- The visible shank of a toy robot's leg, between hip and ankle. Datum: the ankle's axis, in mm.
- Ankle: a 2 mm steel pin, running fore and aft, in a well 9.8 wide and 8.4 deep fore and aft. A rubber pad in the well has its free top 3.6 below the axis; the leg should squeeze it by about 0.6.
- Hip: a like pin, 60 above and 4.1 outboard, in a fork with a gap of about 8.2 under a roof 2.8 above the pin.
- The leg swings about both pins, 7 degrees or so each way.
- The torso's opening stops it: outside at 39 above the ankle and about 10 outboard, inside at 14 above and about 10 inboard. These heights are for mid-stroke; the leg slides 2.8 up and down from there.
- The foot's opening, 13.8 long fore and aft, stops it too: about 11 above the ankle and 5.6 inboard, and about 15 above and 6 outboard.
- Load: a child's sideways pull of 66.8 N at the foot, 9 below the ankle.
- 400,000 a year; left and right alike.

When the foot is pulled outward, the strut bends over the torso's edge with up to 66.8 × 51 = 3,400 N mm, when the leg is at its lowest. There it is about 7.5 mm wide and 8 mm thick, an I section with a 2.4 mm web, and the stress is 3,400/72 = 47 MPa. ABS yields at about 45 MPa, so in ABS the strut would be too weak, by about 5% and with no margin. It is therefore moulded in polycarbonate, which yields at about 60 MPa and leaves a margin of about a quarter; this is the place to test. More width would use up the swing before the stop.

A solid bar would show sink marks. Pockets from both sides leave flanges of about 2 mm, and a slanted rib between them stiffens the bend where the leg steps outboard. Polycarbonate gives a visible leg a clean moulded face, as ABS would, and shrinks about as much.

The lower end is 8.4 mm wide and stops 4.2 mm below the ankle pin, which gives the 0.6 mm squeeze that keeps the leg upright. Both pin holes are 2.2 mm, so the strut turns freely on its pins. They run dry, since many greases make loaded polycarbonate crack. It is symmetrical front to back, so one mould serves both legs.

CAD program (CadQuery, mm):

```python
"""Strut, in polycarbonate. Drawn with the ankle's axis at x = 0, z = 22; x points outboard and z up. An I section, widest at its lower end."""

import math
import cadquery as cq

DRAFT = 1
PIN_RUN = 2.2
HIP_Z = 82
ANKLE_Z = 22
ANKLE_IN = 4.1
STRUT_W = 8.4
STRUT_T = 8
STRUT_END_Z = 17.8
STRUT_HEAD = (7.4, 4.6)


def tan(degrees):
    return math.tan(math.radians(degrees))


def rect(u, v, w, h, r=0):
    return [(u - w / 2, v - h / 2, r), (u + w / 2, v - h / 2, r), (u + w / 2, v + h / 2, r), (u - w / 2, v + h / 2, r)]


def figure(points, y, grow=0):
    """The wire of a counterclockwise (x, z, corner radius) outline at y, grown all round."""
    corners = []
    for a, b, c in zip([points[-1], *points], points, [*points[1:], points[0]]):
        before = cq.Vector(b[0] - a[0], b[1] - a[1]).normalized()
        after = cq.Vector(c[0] - b[0], c[1] - b[1]).normalized()
        turn = math.atan2(before.cross(after).z, before.dot(after))
        at = cq.Vector(b[0], b[1]) + (before + after).cross(cq.Vector(0, 0, 1)) * (grow / (1 + before.dot(after)))
        if b[2]:
            r = b[2] + math.copysign(grow, grow * turn)
            reach = r * math.tan(abs(turn) / 2)
            middle = at + (after - before).normalized() * (r * (1 / math.cos(turn / 2) - 1))
            corners.append((at - before * reach, middle, at + after * reach))
        else:
            corners.append((at,))

    wire = cq.Workplane("XZ", origin=(0, y, 0)).moveTo(corners[0][0].x, corners[0][0].y)
    for k, corner in enumerate(corners):
        if k:
            wire = wire.lineTo(corner[0].x, corner[0].y)
        if len(corner) > 1:
            wire = wire.threePointArc(corner[1], corner[2])
    return wire.close().val()


def prism(points, y0, y1):
    """An outline extruded along Y from y0, narrowing toward y1 by its draft."""
    return cq.Solid.makeLoft([figure(points, y0), figure(points, y1, -abs(y1 - y0) * tan(DRAFT))], True)


def lead_in_bore(d, y0, y1, lead=0.3):
    r = d / 2
    return (
        cq.Workplane("XY")
        .polyline([(0, y0), (r + lead, y0), (r, y0 + lead), (r, y1 - lead), (r + lead, y1), (0, y1)])
        .close()
        .revolve(360, (0, 0, 0), (0, 1, 0))
    )


w = STRUT_W / 2
outer = [(w, STRUT_END_Z, 0.6), (w, 37, 3), (2.7, 43, 6), (6.7, 55, 12), (7.2, 63, 12), (ANKLE_IN + 2, HIP_Z, 0)]
inner = [(ANKLE_IN - 2, HIP_Z, 0), (-0.6, 63, 12), (-0.7, 55, 12), (-w, 44, 6), (-w, STRUT_END_Z, 0.6)]
lower = [(-2.4, ANKLE_Z + 2.6, 0.6), (2.4, ANKLE_Z + 2.6, 0.6), (2.4, 36.6, 1), (1.4, 39.6, 0.3), (-2.4, 31.4, 0.6)]
upper = [(-2.2, 35, 0.3), (0.6, 41.2, 0.6), (0.5, 43.4, 3), (4.5, 55.4, 6), (5, 63, 6), (4.7, 78, 0.5), (3.3, 78, 0.5), (1.6, 63, 6), (1.5, 54.6, 6), (-2.2, 43.6, 3)]  # a slanted rib stands between the pockets
bore = lead_in_bore(PIN_RUN, -STRUT_T / 2, STRUT_T / 2)

strut = cq.Workplane("XY")
for k in (1, -1):
    strut = strut.union(prism(outer + inner, 0, k * STRUT_T / 2))
    strut = strut.union(prism(rect(ANKLE_IN, HIP_Z, *STRUT_HEAD, 0.3), 0, k * STRUT_T / 2))
    for pocket in (lower, upper):
        strut = strut.cut(prism(pocket, k * STRUT_T / 2, k * 1.2))
for x, z in ((ANKLE_IN, HIP_Z), (0, ANKLE_Z)):
    strut = strut.cut(bore.translate((x, 0, z)))

result = strut
```
